Our spraying drone hangs its tank, battery and pump from its four legs. Design the link between one leg and the tank.

The leg is an 18 mm laminate tube that leans 21 degrees, top inward. The datum is a point on its axis where a level 3.1 mm hole crosses the tube, square to the lean. The tank's post stands upright 21.8 mm inward of that point. It is 14 mm across, and its flat top is 6 mm below the datum. An M5 bolt comes up through it and projects 10.8 mm. The tank's body begins 33 mm inward, so stay short of that.

Each link carries a quarter of 16 kg, at 2 g in a hard landing: 80 N. It must not creep down the leg. The link goes on from the leg's foot during assembly. Pesticide mist is normal. Quantity: 800 a year.

The load is small: 80 N at 21.8 mm is 1.7 N m. The harder part is gripping a leaning, thin-walled tube without crushing it or letting it slip.

I mill a 12 mm plate of 6061-T6 with the bore cut at 21 degrees, so the plate itself stays level and meets the post squarely. Over that thickness the slanted bore spreads to about 24 mm along the lean, so the ring is an oval of 31 x 24 mm with about 3 mm of metal beside the bore, and a little less at its lead-in.

A 3 mm hole across the ring takes a pin through the leg, which fixes the height. A 1.2 mm slit and an M3 pinch screw in an outward lug only take out play, so they need not be tight on the laminate. The upper mouth has a wide lead-in, because the leg enters there.

The inward arm is 14 mm wide, as wide as the post. The thinnest metal, the ring's two sides, sees less than 20 MPa. Its M5 thread runs through, and the bolt fills 10.8 of the 12 mm.

CAD program (build123d, mm):

```python
"""Tank hanger. The origin lies on the leg's axis; X points outward."""

from math import cos, hypot, radians, tan
from build123d import *

CLEAR = {3: 3.4, 4: 4.5, 5: 5.5}
SLIP = 0.1
SLIT = 1.2
SPRING_PIN = (3, 0.6)
LUG_W = 12
LEG_D = 18
LEG_LEAN = 21
LEG_SEAT = LEG_D + SLIP
SKID_X = 232
FOAM_D = 38
SKID_Z = FOAM_D / 2
HANGER_Z, HANGER_T, HANGER_RING, HANGER_END = 280, 12, (31, 24), 7
PINCH_LUG, PINCH_AT, RING_BLEND, GRIP_LEAD = 9, 5, 4.5, (0.8, 1.5)
EAR_X = 110
LOW = (Align.CENTER, Align.CENTER, Align.MIN)
HIGH = (Align.CENTER, Align.CENTER, Align.MAX)


def leg_x(z):
    return SKID_X - (z - SKID_Z) * tan(radians(LEG_LEAN))


def near(vertices, *points):
    """The corners of a sketch that lie nearest to these points."""
    return [min(vertices, key=lambda v: hypot(v.X - x, v.Y - y)) for x, y in points]


def pinch_hole(near_side, far_side, m=3):
    """The room of a screw along Z: clear above z = 0, tapped below."""
    with BuildPart() as room:
        Cylinder(CLEAR[m] / 2, near_side, align=LOW)
        Cylinder(m / 2, far_side, align=HIGH)
    return room.part


LEG_AXIS = Rot(0, -LEG_LEAN, 0)


def leg_mouth(thick):
    """The top edge of the lead-in on a clamp of that thickness."""
    lean = radians(LEG_LEAN)
    with BuildSketch(Plane((-thick / 2 * tan(lean), 0, thick / 2))) as mouth:
        SlotOverall(LEG_SEAT / cos(lean) + 2 * GRIP_LEAD[0], LEG_SEAT + 2 * GRIP_LEAD[0])
    return mouth.sketch


def leg_grip(ring, way, thick):
    """The room in a clamp on a leg: the slanted bore with its lead-in, the pin's hole, and the slit and pinch screw in the lug beyond x = way * ring."""
    with BuildPart() as room:
        extrude(leg_mouth(thick), amount=GRIP_LEAD[1], dir=(0, 0, -1), taper=45)
        with Locations(LEG_AXIS):
            Cylinder(LEG_SEAT / 2, 4 * LEG_D)
        Cylinder(SPRING_PIN[0] / 2, 2 * LEG_D, rotation=(90, 0, 0))
        with Locations((way * ring, 0, 0)):
            Box(2 * ring, SLIT, 2 * LEG_D)
        with Locations(Plane.XZ * Pos(way * (ring + PINCH_AT), 0)):
            add(pinch_hole(LUG_W / 2, LUG_W / 2))
    return room.part


HANGER_REACH = leg_x(HANGER_Z) - EAR_X

ring = HANGER_RING[0] / 2
with BuildPart() as hanger:
    with BuildSketch() as outline:
        SlotOverall(*HANGER_RING)
        with Locations((-HANGER_REACH / 2, 0)):
            SlotCenterToCenter(HANGER_REACH, 2 * HANGER_END)
        Rectangle(ring + PINCH_LUG, LUG_W, align=(Align.MIN, Align.CENTER))
        fillet(near(outline.vertices(), (ring, LUG_W / 2), (ring, -LUG_W / 2), (-ring, HANGER_END), (-ring, -HANGER_END)), RING_BLEND)
        fillet(outline.vertices().group_by(Axis.X)[-1], 1.5)
    extrude(amount=HANGER_T / 2, both=True)
    add(leg_grip(ring, 1, HANGER_T), mode=Mode.SUBTRACT)
    with Locations((-HANGER_REACH, 0)):
        Hole(5 / 2)

result = hanger.part
```
